Design the support that holds a removable rotor arm in a drone's body. Two identical ones hold each arm, 150 mm apart. Dimensions are from the arm's axis.

1. The arm ends in a sleeve with 75.92 mm lands, 13 mm long. It slides in by hand, then must be gripped without play.
2. Decks lie 75 mm above and below. Their M6 clearance holes are at -42 and +42 mm across (lower), and -42 and +17 mm (upper).
3. Upright ribs lie at 58 mm each side. Their M8 holes are 26 and 44 mm below the axis on the plus side, and the same above it on the minus side.
4. A key reaches the grip from above, through a 12 mm hole at +50 mm.
5. An M8 pin crosses the axis vertically.
6. An electrical socket needs M4 threads at (-34, 34) and (34, -34).
7. The worst load is 10.5 kN, vertical.
8. Quantity: 1,800 a year.

The part must be a rigid frame to decks and ribs, yet close on the sleeve. I mill it from 12 mm plate, which lies within the 13 mm land, and bore it to 76 mm.

A 3 mm slit runs from the bore to the plus side. Above it, the outline is cut back to leave a jaw that is fixed to neither deck nor rib. A band about 7 mm thick round the bore lets the jaw flex. One M6 screw at +50 mm pulls it down, in line with the key hole. Everything below the slit, and the whole minus side, stays rigid for the deck and rib screws.

At 10.5 kN the bore carries 10,500 / (76 × 11) = 12.6 MPa. The threads decide the alloy: an M8 in the edge of a 12 mm plate has only 2 mm of metal each side, so I use 7075-T6. Two windows above and below the bore remove weight. The bore's edges are chamfered 0.5 mm to lead the sleeve in. It is anodised.

CAD program (build123d, mm):

```python
"""Root clamp, drawn lying flat: Z runs along the arm's axis, X across to the plus side, and Y is up in the drone."""

from collections import namedtuple
from build123d import *

BODY_H = 156
DECK_T = 3
INNER_H = BODY_H - 2 * DECK_T
CLAMP_T = 12
CLAMP_HALF = 58
SLEEVE_D = 76
CLAMP_JAW, CLAMP_PINCH_Y, SLIT = 18, 50, 3
CLAMP_LOW_Y, CLAMP_TOP_Y, RIB_SCREW_Z = (-42, 42), (-42, 17), (-26, -44)
CLAMP_SIDE = [(side, side * z) for side in (-1, 1) for z in RIB_SCREW_Z]  # these screws carry the arm's lift into the ribs
ARM_SOCKET_SCREWS = ((-34, 34), (34, -34))
PITCH = {3: 0.5, 4: 0.7, 5: 0.8, 6: 1, 8: 1.25, 10: 1.5}
TAP_DRILL = {3: 2.5, 4: 3.3, 5: 4.2, 6: 5, 8: 6.8, 10: 8.5}
CLEAR = {3: 3.4, 4: 4.5, 5: 5.5, 6: 6.6, 8: 9, 10: 11}
UP = (0, 0, 1)
Drilling = namedtuple("Drilling", "at along d depth tapped", defaults=[False])


def facing(at, normal, x_dir=None):
    return Plane(origin=at, z_dir=normal, x_dir=x_dir).location


def drilled(holes):
    """The room that drills and taps leave: a thread at its major diameter, the tap drill three pitches deeper."""
    rooms = []
    for hole in holes:
        core = TAP_DRILL[hole.d] / 2 if hole.tapped else hole.d / 2
        depth = hole.depth + 3 * PITCH[hole.d] if hole.tapped else hole.depth
        step = [(hole.d / 2, hole.depth), (core, hole.depth)] if hole.tapped else []
        section = Wire.make_polygon([(r, 0, z) for r, z in [(0, -1), (hole.d / 2, -1), *step, (core, depth), (0, depth + 0.6 * core)]])
        rooms.append(facing(hole.at, hole.along) * Solid.revolve(Face(section), 360, Axis.Z))
    return rooms


def polygon(points, radius=0):
    """A closed outline; a point with a third number has a corner radius of its own."""
    with BuildSketch() as outline:
        Polygon(*[p[:2] for p in points], align=None)
        for p in points:
            if r := p[2] if len(p) > 2 else radius:
                fillet(outline.vertices().sort_by_distance((*p[:2], 0))[0], r)
    face = outline.face()
    return face if face.normal_at().Z > 0 else -face


ROOT_CLAMP_HOLES = [
    *[Drilling((y, -INNER_H / 2, 0), (0, 1, 0), 6, 16, True) for y in CLAMP_LOW_Y],
    *[Drilling((y, INNER_H / 2, 0), (0, -1, 0), 6, 16, True) for y in CLAMP_TOP_Y],
    *[Drilling((side * CLAMP_HALF, z, 0), (-side, 0, 0), 8, 12, True) for side, z in CLAMP_SIDE],
    Drilling((CLAMP_PINCH_Y, CLAMP_JAW, 0), (0, -1, 0), CLEAR[6], CLAMP_JAW - 1.5),
    Drilling((CLAMP_PINCH_Y, -SLIT / 2, 0), (0, -1, 0), 6, 14, True),
    Drilling((0, INNER_H / 2, 0), (0, -1, 0), 8.2, INNER_H / 2),
    Drilling((0, -INNER_H / 2, 0), (0, 1, 0), 8, 42, True),
    *[Drilling((y, z, -CLAMP_T / 2), UP, 4, CLAMP_T + 2, True) for y, z in ARM_SOCKET_SCREWS]]


def root_clamp_windows():
    with BuildSketch() as windows:
        with Locations((0, -57)):
            RectangleRounded(64, 20, 5)
        with Locations((-11, 57)):
            RectangleRounded(42, 20, 5)
    return windows.sketch


def root_clamp_outline():
    top = INNER_H / 2
    with BuildSketch() as outline:
        add(polygon([(-CLAMP_HALF, -top), (CLAMP_HALF, -top), (CLAMP_HALF, CLAMP_JAW - 1), (CLAMP_HALF - 1, CLAMP_JAW, 0), (42, CLAMP_JAW, 5),
                     (28, 40, 5), (28, top), (-CLAMP_HALF, top)]))
        Circle(SLEEVE_D / 2, mode=Mode.SUBTRACT)
        add(root_clamp_windows(), mode=Mode.SUBTRACT)
    return outline.face()


with BuildPart() as clamp:
    extrude(root_clamp_outline(), amount=CLAMP_T / 2, both=True)
    mouths = clamp.edges().filter_by(GeomType.CIRCLE).filter_by(lambda e: e.radius > 30)
    chamfer(mouths, 0.5)
    with Locations((CLAMP_HALF, 0)):
        Box(CLAMP_HALF, SLIT, CLAMP_T, mode=Mode.SUBTRACT)
    add(drilled(ROOT_CLAMP_HOLES), mode=Mode.SUBTRACT)

result = clamp.part
```
